A vacuum coupling for a 19.15 mm tube, at largest, is closed by hand with this part. Heights are from the outer end of the coupling's body, positive away from the chamber.

The body is 304L stainless. It has a 1-3/16-20 UN male thread from −11.6 to −2.8 mm, and a plain 28.2 mm nose above that. On its end rides a loose steel ring, 28.5 mm across and 3.2 mm thick, with its underside at +0.62 mm. Your part pushes it down to 0 without turning it, centres it within 0.2 mm and keeps it from escaping.

That takes about 445 N, 635 N at worst, with bare fingers at up to 2.5 N m. Stay within 40 mm diameter, below +13.5 mm and above −23.8 mm. It sits in air, sees 150 °C bakes, and is opened often. We build 600 a year.

Frequent opening of stainless on stainless risks galling, so this 304 cap gets a PTFE dry film on its thread and under its lip. Both surfaces are in air, where a film is harmless.

A 3.0 mm lip presses on the loose ring; its 19.5 mm hole clears the tube. Under it, 3.0 mm of plain 28.8 mm bore centres the ring with 0.15 mm a side. The thread fills the remaining 12.5 mm. When closed it reaches from −12.3 to +0.2 mm and covers the body's whole thread. 

The outside is 34.6 mm with a diamond knurl over almost the full 18.5 mm height. At 635 N and friction of 0.15, closing takes 635 × (0.20 + 0.15 × 28.9) = 2.9 N m, which is over the limit; at 0.1 it takes 2.0 N m. Here 0.20 mm is the thread's lead over 2π, and 28.9 mm is the sum of the thread's and the lip's effective radii.

It is turned from 36 mm bar and knurled while still solid, before boring thins the wall. Chamfers of 1.2 and 0.8 mm clean the knurl's ends.

The part in FreeCAD (millimetres):

```python
"""Nut. z = 0 at its open end, which is at -12.3 mm in the brief's heights when closed; +z points away from the chamber."""

import math

import FreeCAD as App
import Part
from FreeCAD import Vector

BORE_CHAMFER = 0.3
THREAD_D = 30.16
EDGE = 0.2  # broken edges
NUT_D, NUT_H, LIP_T, LIP_BORE = 34.6, 18.5, 3.0, 19.5
NUT_TOP_CHAMFER, NUT_LOW_CHAMFER = 1.2, 0.8
KNURL_TEETH, KNURL_ROWS, KNURL_DEPTH, KNURL_PIT = 86, 16, 0.3, 0.75  # rolled diamond knurl; a pit's share of its pitch
NUT_MINOR, NUT_THREAD_L = 28.8, 12.5  # the plain bore above the thread shuts the loose ring in


def knurl_pit(width, height):
    """One four-sided pit of the knurl, its point toward the axis."""
    x = NUT_D / 2 + 0.02  # just outside the nut
    base = Part.makePolygon([
        Vector(x, width / 2, 0),
        Vector(x, 0, height / 2),
        Vector(x, -width / 2, 0),
        Vector(x, 0, -height / 2),
        Vector(x, width / 2, 0),
    ])
    point = Part.Vertex(NUT_D / 2 - KNURL_DEPTH, 0, 0)
    return Part.makeLoft([base, point], True, True)


under_lip = NUT_H - LIP_T
row_step = (NUT_H - NUT_TOP_CHAMFER - NUT_LOW_CHAMFER) / (KNURL_ROWS - 1)
pit = knurl_pit(KNURL_PIT * math.pi * NUT_D / KNURL_TEETH, KNURL_PIT * 2 * row_step)

profile = [
    (THREAD_D / 2 + EDGE, 0),
    (NUT_D / 2 - NUT_LOW_CHAMFER, 0),
    (NUT_D / 2, NUT_LOW_CHAMFER),
    (NUT_D / 2, NUT_H - NUT_TOP_CHAMFER),
    (NUT_D / 2 - NUT_TOP_CHAMFER, NUT_H),
    (LIP_BORE / 2 + BORE_CHAMFER, NUT_H),
    (LIP_BORE / 2, NUT_H - BORE_CHAMFER),
    (LIP_BORE / 2, under_lip + EDGE),
    (LIP_BORE / 2 + EDGE, under_lip),
    (NUT_MINOR / 2, under_lip),
    (NUT_MINOR / 2, NUT_THREAD_L),
    (THREAD_D / 2, NUT_THREAD_L),
    (THREAD_D / 2, EDGE),
]
points = [Vector(r, 0, z) for r, z in profile]
nut = Part.Face(Part.makePolygon(points + points[:1])).revolve(Vector(0, 0, 0), Vector(0, 0, 1), 360)

pits = []
for row in range(KNURL_ROWS):
    z = NUT_LOW_CHAMFER + row * row_step
    for tooth in range(KNURL_TEETH):
        angle = (row + 0.5 + 2 * tooth) * 180 / KNURL_TEETH
        placement = App.Placement(Vector(0, 0, z), App.Rotation(Vector(0, 0, 1), angle))
        pits.append(pit.transformed(placement.toMatrix()))
nut = nut.cut(Part.makeCompound(pits))

result = nut
Part.show(result)
```
